- Closes the sensor head on a self-driving wheelchair's mast from below, and carries a warning light and two aerials that hang from it.
- Datum: the mast's axis at the head's underside; x to the left, y to the rear.
- Head outline: 260 mm wide, rear edge at y = 32, front edge at −36 between x = ±112, corners cut back to (±130, −12).
- Screw bosses in the head: (±64, 23) and (±66, −27), for 3.5 mm screws.
- Behind the mast a block 41.4 mm wide stands 2 mm down from the head's underside, from y = 10 to the rear edge. It fills the way that this part leaves open for the mast.
- Mast: 40 mm tube through the datum. It is in place, with the head on it and all leads drawn in, before this part is fitted.
- Light: 85 g, at (98, −2), two M4 threads at y ±20 from its centre, lead in the middle.
- Aerials: 18 g each, M6 studs at (−102, −12) and (−56, −8).
- Seen from below. 50 a year.

The difficulty is the order of work: a closed plate can't be put round a mast that already carries its head. So the 42 mm hole for the mast opens into a slot of the same width, out to the rear edge. The lid comes in from the front, below the head, and then lifts into place, with light and aerials already mounted and wired.

It carries only about 120 g, so 2 mm 5052-H32 is stiff enough, even with the slot cutting into its middle. Laser cutting makes the outline and every hole at once, and nothing is bent. The outline follows the head's, with 8 mm corner radii.

Four 4 mm holes take the screws into the head. The light has two 4.5 mm holes and a 12 mm one for its lead, and each aerial stud a 6.6 mm hole. Outline, slot and screw holes are the same left and right, so the bare lid also fits turned over, which would swap the sides of light and aerials. Before these are mounted, it is laid with its underside up and the slot pointing away: the light's holes must then be on the left.

CAD program (FreeCAD, mm):

```python
"""Head lid. Slotted, so that it goes on last, when the head sits on the mast and its leads are drawn in.
z = 0 is the lid's underside, 2 mm below the datum at the head's underside."""

import FreeCAD as App
import Part
from FreeCAD import Vector

Z = Vector(0, 0, 1)
CLEAR = {3: 3.4, 4: 4.5, 5: 5.5, 6: 6.6, 8: 9, 10: 11}


def down(spots, top, d, depth):
    """Holes drilled along -z from the height top."""
    return [Part.makeCylinder(d / 2, depth, Vector(x, y, top), Z * -1) for x, y in spots]


MAST_D = 40
WING_PLAN = [(130, 32), (130, -12), (112, -36)]
HEAD_LID_T, HEAD_LID_SCREWS = 2, [(-64, 23), (64, 23), (-66, -27), (66, -27)]
BEACON_AT = (98, -2)
BEACON_SCREWS = [(0, -20), (0, 20)]
AERIALS = [(-102, -12), (-56, -8)]


def mirrored(half):
    """The closed outline whose right half is given."""
    return [*half, *[(-x, y) for x, y in reversed(half) if x]]


def shape(points, height, radius):
    """A polygon with rounded corners, extruded from z = 0."""
    corners = [Vector(x, y, 0) for x, y in points]
    solid = Part.Face(Part.makePolygon(corners + corners[:1])).extrude(Z * height)
    upright = [e for e in solid.Edges if e.BoundBox.ZLength > height / 2]
    return solid.makeFillet(radius, upright)


def slot(r, y, height):
    """A slot with its round end about the origin, open towards +y."""
    a, b, c, d = Vector(-r, y, 0), Vector(-r, 0, 0), Vector(r, 0, 0), Vector(r, y, 0)
    wire = Part.Wire([
        Part.LineSegment(a, b).toShape(),
        Part.Arc(b, Vector(0, -r, 0), c).toShape(),
        Part.LineSegment(c, d).toShape(),
        Part.LineSegment(d, a).toShape(),
    ])
    return Part.Face(wire).extrude(Z * height)


def spread(at, spots):
    return [(at[0] + x, at[1] + y) for x, y in spots]


holes = [(HEAD_LID_SCREWS, 4), (AERIALS, CLEAR[6]), (spread(BEACON_AT, BEACON_SCREWS), CLEAR[4]), ([BEACON_AT], 12)]
lid = shape(mirrored(WING_PLAN), HEAD_LID_T, 8)
lid = lid.cut([hole for spots, d in holes for hole in down(spots, HEAD_LID_T, d, HEAD_LID_T)])
lid = lid.cut(slot(MAST_D / 2 + 1, WING_PLAN[0][1], HEAD_LID_T))

result = lid
Part.show(result)
```
